At its charging dock a robot touches two flat steel pads. This stud is the conductor: 29 V, 2 A, indoors, two a year.

Measure outward from the robot wall's outer face. A steel cup with a ring magnet slides on the stud. The cup's back rests at 11.2 mm against an 8.4 mm bore washer, which the stud must clamp. Its bore is 11 mm, its hub 9 mm long and its rim 10 mm from its back. The magnet draws the cup outward; the stud must stop it after 2 mm and take about 20 N from it, which presses the stud on the pad. The rim must then stay at least 2.5 mm off the pad.

A return spring, 16 mm outside, pushes on the stud's outer end from behind. Charger clips must also be able to grip that end. The magnet's bore is 24 mm.

The stud passes 8.4 mm holes. M8 nuts, a cable eye and insulators behind the wall end at −24.4 mm.

One solid piece from dock to cable eye avoids a joint in the current path. Copper conducts well and makes a good face against steel. Every section is round, so the stud is turned from bar.

The 17 mm head covers the 16 mm spring and passes the 24 mm magnet with room to spare. It is 4 mm thick, which gives the clips an edge to bite on. Behind it a 10.9 mm guide runs in the cup's 11 mm bore. The guide is 11 mm long: 9 mm of hub plus 2 mm of travel. The head's underside is therefore the stop. With the cup out, its rim stays 15 − 12 = 3 mm behind the contact face.

The guide's shoulder clamps the washer. The M8 shank is 37 mm long and ends 1.4 mm past the last nut. Copper is soft, so the thread runs out into a round groove, 2 mm wide and 6.3 mm at its root, and not into a sharp corner.

CAD program (build123d, mm):

```python
"""Contact stud. The copper slug with its guide, and its M8 shank that passes the wall; the thread's relief is a round groove. z points away from the wall, and z = 0 is the back of the resting cup, 11.2 from the wall's outer face."""

from build123d import *

CUP_TRAVEL = 2  # with the cup out, its rim stays 3 off the dock's steel
SLUG_D, SLUG_L, GUIDE_D, STUD_D, STUD_L = 17, 4, 10.9, 8, 37
CUP_HUB_L = 9
STUD_RELIEF = 2
STUD_ROOT = 6.3
GUIDE_CHAMFER = 0.2
GUIDE_L = CUP_HUB_L + CUP_TRAVEL

top, c, tip = GUIDE_L + SLUG_L, 0.5, (STUD_D - STUD_ROOT) / 2
with BuildPart() as stud:
    with BuildSketch(Plane.XZ):
        Polygon((0, -STUD_L), (STUD_ROOT / 2, -STUD_L), (STUD_D / 2, tip - STUD_L), (STUD_D / 2, 0), (GUIDE_D / 2 - GUIDE_CHAMFER, 0), (GUIDE_D / 2, GUIDE_CHAMFER), (GUIDE_D / 2, GUIDE_L),
                (SLUG_D / 2, GUIDE_L), (SLUG_D / 2, top - c), (SLUG_D / 2 - c, top), (0, top), align=None)
        with Locations((STUD_ROOT / 2, -STUD_RELIEF / 2)):
            SlotOverall(STUD_D, STUD_RELIEF, align=(Align.MIN, Align.CENTER), mode=Mode.SUBTRACT)
    revolve(axis=Axis.Z)

result = stud.part
```
